One belt pulley is needed at the rear end of a hollow drive tube in a robot's forearm; 1,000 a year.

The tube has an external involute spline, 35 mm, module 0.5, 68 teeth, pressure angle 20 degrees, profile shift -0.1 module, which runs 13 mm in from its end face. The belt is HTD 5M, 9 mm wide, its middle 7 mm in from that face. It comes from a 32-tooth pulley 140 mm away and must drive the tube 1:1. That pulley has a single rim, on the side of the tube's end.

Another pulley turns independently from 1 mm beyond the tube's end. Inward, there is nothing within 20 mm of the end. The well round the belt has a radius of 36 mm.

The motor gives 9 N m at most, and the tube turns at up to 4,400 rpm. The space is dry. The pulley must not creep along the tube.

A ratio of 1:1 fixes 32 teeth, 49.8 mm over their tips. Turned 6061-T6 adds little inertia, and the load is light. At 9 N m the spline carries about 514 N on 68 flanks of 0.45 x 13 mm, which is 1.3 MPa.

The pulley is 14 mm wide and ends flush with the tube, so it keeps the 1 mm to its neighbour. It has one rim, 54 mm across and 2 mm thick, on the inner side. The motor's pulley has its rim on the other side, so the belt is held both ways, and each pulley can be milled from its open end.

The spline is broached straight through. Under the tooth grooves about 5 mm of metal remains. An M3 set screw stops the pulley from creeping. It goes in through the floor of a groove and sits below it, clear of the belt.

The part in build123d (millimetres):

```python
"""Outer tube pulley. One rim only: the two pulleys of a belt face opposite ways.

z = 0 is the inner face, with the rim; the tube's end face is at z = 14.
"""

import math
from collections import namedtuple
from build123d import *

FOREARM = 670
LEAD_IN = 0.5
PITCH = {3: 0.5, 4: 0.7, 5: 0.8, 6: 1, 8: 1.25, 10: 1.5, 12: 1.75, 20: 2.5}
KEY_W = 3
KEY_ROOM = 1.4
MOTOR_KEY_W = 6
MOTOR_KEY_ROOM = 2.8
SET_SCREW, SET_SCREW_L = 3, 5  # ISO 4026
SPLINE_MODULE = 0.5
SPLINE_ANGLE = 20
SPLINE_SHIFT = -0.1
SPLINE_L = 15
CLINCH = {4: (5.4, 7.9, 2), 5: (6.4, 8.7, 2), 6: (8.7, 11, 4)}  # self-clinching nuts: hole, body, height
Bearing = namedtuple("Bearing", "bore outside width inner")
B6907 = Bearing(35, 55, 10, 42)
B3804 = Bearing(20, 32, 10, 24.4)
HK2210 = Bearing(22, 28, 10, None)
Motor = namedtuple("Motor", "square corners length flange spigot circle screw shaft stub cap cap_length seal", defaults=[None])  # seal: the bore for a shaft seal, where the flange closes an oil room
WRIST_MOTOR = Motor(96, 122, 155, 10, 80, 100, 6, 19, 40, 92, 20)
SEAL_GROOVE = (5, 2.8)
Wave = namedtuple("Wave", "flange pilot circle back back_d out hub out_circle out_screw out_count")
A4_GEAR = Wave(138, 113, 125, 5, 100, 45, 80, 54, 5, 12)
WAVE_FACE = 4
BULKHEAD = (87, 106)
REAR_BEARING = BULKHEAD[1] - 2
FORK_ROOT = 222
HUB_DEPTH = 3
A4_SEAT = FORK_ROOT - HUB_DEPTH + A4_GEAR.out
PULLEY_TEETH, PULLEY_D, PULLEY_W, PULLEY_RIM, PULLEY_RIM_T, GROOVE_W, GROOVE_DEEP = 32, 49.8, 14, 54, 2, 3.3, 2.2  # HTD 5M
BELL = (FORK_ROOT + 1, A4_SEAT - WAVE_FACE - 2)
A4_PULLEY_X = 114
A5_PULLEY_X = 129
END_FLOAT, NEEDLE_SUNK, THRUST_WASHER = 0.5, 7, (22.2, 27.8, 1)
TUBE_WAIST = (33, -80, 80)
A4_SPAN = (A4_SEAT - WAVE_FACE - FOREARM, A4_PULLEY_X + PULLEY_W)
A5_SPAN = (BELL[1] - SPLINE_L + 1 - FOREARM, A5_PULLEY_X + PULLEY_W)
NEEDLE_SEAT = NEEDLE_SUNK + HK2210.width + THRUST_WASHER[2]
Shaft = namedtuple("Shaft", "d span stock shoulders keys clips splines bore needles waist snaps", defaults=((), (), (0, 0), 0, None, None, ()))
OUTER_TUBE = Shaft(35, A4_SPAN, 37, (A4_SPAN[0] + 25, REAR_BEARING - B6907.width), (), (REAR_BEARING,), (SPLINE_L, PULLEY_W - 1), 27, HK2210, TUBE_WAIST)
MIDDLE_TUBE = Shaft(22, A5_SPAN, 24, (A4_SPAN[0] + NEEDLE_SEAT + END_FLOAT, A4_SPAN[1] - NEEDLE_SEAT - END_FLOAT), (), (), (SPLINE_L, SPLINE_L), 16)
WAYS = {"+X": (1, 0, 0), "-X": (-1, 0, 0), "+Y": (0, 1, 0), "-Y": (0, -1, 0), "+Z": (0, 0, 1), "-Z": (0, 0, -1)}
Cut = namedtuple("Cut", "kind plane d depth points", defaults=[((0, 0),)])


def facing(way, x=0, y=0, z=0):
    return Plane((x, y, z), x_dir=(0, 1, 0) if "X" in way else (1, 0, 0), z_dir=WAYS[way])


def polar(r, angle):
    return r * math.cos(math.radians(angle)), r * math.sin(math.radians(angle))


def outline(points, plane=Plane.XY):
    """A polygon; a third number rounds that corner."""
    with BuildSketch(plane) as sketch:
        with BuildLine():
            Polyline([p[:2] for p in points], close=True)
        make_face()
        for x, y, r in (p for p in points if len(p) == 3):
            fillet(sketch.vertices().sort_by_distance((x, y, 0))[0], r)
    return sketch.sketch


def turned(points, plane=Plane.XY, mode=Mode.ADD):
    """Revolves (radius, height) corners about the plane's normal."""
    section = Plane(plane.origin, x_dir=plane.x_dir, z_dir=-plane.y_dir)
    return revolve(outline(points, section), Axis(plane.origin, plane.z_dir), mode=mode)


def slab(points, plane, thick, mode=Mode.ADD):
    return extrude(outline(points, plane), thick, dir=plane.z_dir, mode=mode)


def machine(*cuts):
    """Takes machined features out of the piece. A tapped hole is drilled three pitches past its thread."""
    tools = []
    for kind, plane, d, depth, points in cuts:
        inside, r = 0, (CLINCH[d][0] if kind == "clinch" else d) / 2
        if kind == "groove":
            inside, r = r - SEAL_GROOVE[0] / 2, r + SEAL_GROOVE[0] / 2
        wall = [(r, 0), (r, -depth)]
        if kind == "tap":
            wall += [(r - PITCH[d] / 2, -depth), (r - PITCH[d] / 2, -depth - 3 * PITCH[d])]
        if kind == "seat":
            wall[:1] = [(r + LEAD_IN, 0), (r, -LEAD_IN)]
        with BuildPart() as tool:
            turned([(inside, 0), *wall, (inside, wall[-1][1])])
        tools += [plane.location * Pos(u, v) * tool.part for u, v in points]
    add(tools, mode=Mode.SUBTRACT)


def spline_teeth(d):
    return round(d / SPLINE_MODULE) - 2


def spline_section(d, levels, play=0):
    """The corners of a spline's teeth, at these diameters from the root outward, and just over the reference diameter d."""
    teeth, press = spline_teeth(d), math.radians(SPLINE_ANGLE)
    pitch, thick = teeth * SPLINE_MODULE, SPLINE_MODULE * (math.pi / 2 + 2 * SPLINE_SHIFT * math.tan(press)) - play

    def half(across):
        roll = math.acos(min(pitch * math.cos(press) / across, 1))
        return math.degrees(thick / pitch + math.tan(press) - press - math.tan(roll) + roll)

    flank = [*levels, d + 0.2 * SPLINE_MODULE]
    return [polar(across / 2, 360 * k / teeth + side * half(across)) for k in range(teeth) for side in (-1, 1) for across in flank[::-side]]


def spline_blank(d):
    return d - 0.2 * SPLINE_MODULE


def spline_bore(d):
    return d - 2 * SPLINE_MODULE


def hub_section(d):
    return spline_section(d, [spline_bore(d) - 0.1])


def hub_spline(d, z0, z1):
    slab(hub_section(d), Plane.XY.offset(z0), z1 - z0, Mode.SUBTRACT)


def keyway(bore, z0, z1, w=KEY_W, room=KEY_ROOM):
    with Locations((0, 0, z0)):
        Box(bore / 2 + room, w, z1 - z0, align=(Align.MIN, Align.CENTER, Align.MIN), mode=Mode.SUBTRACT)


def set_screw_hole(bore, outside, z, splined=False):
    """Across a hub, at a right angle to its key: a clear way, then the thread."""
    top = (spline_blank(bore) if splined else bore) / 2 + SET_SCREW_L
    return Cut("drill", facing("+Y", 0, outside / 2, z), SET_SCREW + 0.2, outside / 2 - top), Cut("tap", facing("+Y", 0, top, z), SET_SCREW, SET_SCREW_L + 0.5)


SPLINED = (OUTER_TUBE.d, MIDDLE_TUBE.d, B3804.bore)


def hub_bore(d):
    return spline_bore(d) if d in SPLINED else d


def hub_drive(d, z0, z1):
    """What turns a hub: a spline on the hollow shafts, a key on the solid ones."""
    if d in SPLINED:
        hub_spline(d, z0, z1)
    else:
        keyway(d, z0, z1, *pulley_key(d))


def pulley_profile(bore):
    r = hub_bore(bore) / 2
    return [(r, LEAD_IN), (r + LEAD_IN, 0), (PULLEY_RIM / 2, 0), (PULLEY_RIM / 2, PULLEY_RIM_T), (PULLEY_D / 2, PULLEY_RIM_T),
            (PULLEY_D / 2, PULLEY_W), (r + LEAD_IN, PULLEY_W), (r, PULLEY_W - LEAD_IN)]


GROOVE_AT = PULLEY_D / 2 - GROOVE_DEEP + GROOVE_W / 2


def pulley_key(bore):
    return (MOTOR_KEY_W, MOTOR_KEY_ROOM) if bore == WRIST_MOTOR.shaft else (KEY_W, KEY_ROOM)


def pulley_screw(bore):
    return set_screw_hole(bore, PULLEY_D, (PULLEY_W + PULLEY_RIM_T) / 2, bore in SPLINED)


bore = OUTER_TUBE.d

with BuildPart() as pulley:
    turned(pulley_profile(bore))
    with BuildSketch(Plane.XY.offset(PULLEY_RIM_T)):
        with PolarLocations(GROOVE_AT + GROOVE_W / 2, PULLEY_TEETH):
            SlotCenterToCenter(GROOVE_W, GROOVE_W)
    extrude(amount=PULLEY_W, mode=Mode.SUBTRACT)
    hub_drive(bore, 0, PULLEY_W)
    machine(*pulley_screw(bore))

result = pulley.part
```
